This wheel turns a leaf chain through 90° on its way from a milling machine's slide to the counterweight. The chain is 30 mm deep and 42 mm wide over its pins, and its centreline must run 110 mm from the wheel's axis; the wheel turns on two 6210 bearings (50 × 90 × 20 mm) on a fixed pin, between bosses 70.1 mm apart that touch only the inner rings, in a slot 80 mm wide with 136 mm clear above the axis. The chain pulls 25 kN, or 50 kN if its twin breaks, which puts 71 kN on the axis; the wheel makes less than one turn per stroke, at about 7 rpm, and 24 are needed a year.

The chain's plates ride on the tread, so its diameter is 2 × (110 − 15) = 190 mm. The groove is 48 mm wide, 3 mm more than the pins on each side. Flanges 10 mm thick keep the chain in. The chain's pins are 11.1 mm thick and their centres run 15 mm above the tread, so flanges only 10 mm high would overlap the pin ends by barely 0.6 mm, and a chain that wanders could climb onto the rims. The flanges are therefore 15 mm high, half the chain's depth, and reach the pins' centres. That makes them 220 mm in diameter; their radius of 110 mm still clears the slot's 136 mm.

The load stays in one direction while the wheel turns, so the outer rings would creep in a loose seat. Both seats are therefore bored 0.02 mm under 90 mm.

They are 19 mm deep for 20 mm bearings, with a 30 mm land between them. The rings stand 1 mm proud and measure 70 mm overall, which leaves 0.1 mm of play between the bosses and keeps the wheel's faces clear.

There is 50 mm of solid metal between tread and seat, so even 71 kN needs no special steel. That load passes the bearings' static rating of 23 kN each, so they must be replaced after a chain breaks. C45 is turned in two chuckings, without spokes or pockets.

CAD program (CadQuery, mm):

```python
"""Sheave."""

import cadquery as cq

PRESS = 0.02
SHEAVE_R = 110
SHEAVE_W = 68
SHEAVE_FLANGE = 15  # half the chain's depth: up to its pins' centres
CHAIN_D = 30
CHAIN_W = 42

BALL_BEARINGS = {"61816": (80, 100, 10), "6207": (35, 72, 17), "6210": (50, 90, 20)}

tread, half, seat = SHEAVE_R - CHAIN_D / 2, SHEAVE_W / 2, BALL_BEARINGS["6210"][1] - PRESS

sheave = (
    cq.Workplane("XY")
    .workplane(offset=-half)
    .circle(tread + SHEAVE_FLANGE)
    .extrude(SHEAVE_W)
    .faces(">Z")
    .workplane()
    .cboreHole(80, seat, 19)
    .faces("<Z")
    .workplane()
    .hole(seat, 19)
)
sheave = sheave.faces("<Z or >Z").edges().chamfer(1)
sheave = sheave.edges(cq.selectors.RadiusNthSelector(0)).chamfer(1)

groove = (
    cq.Workplane("XY")
    .workplane(offset=-(CHAIN_W / 2 + 3))
    .circle(tread + SHEAVE_FLANGE + 1)
    .circle(tread)
    .extrude(CHAIN_W + 6)
)

result = sheave.cut(groove)
```
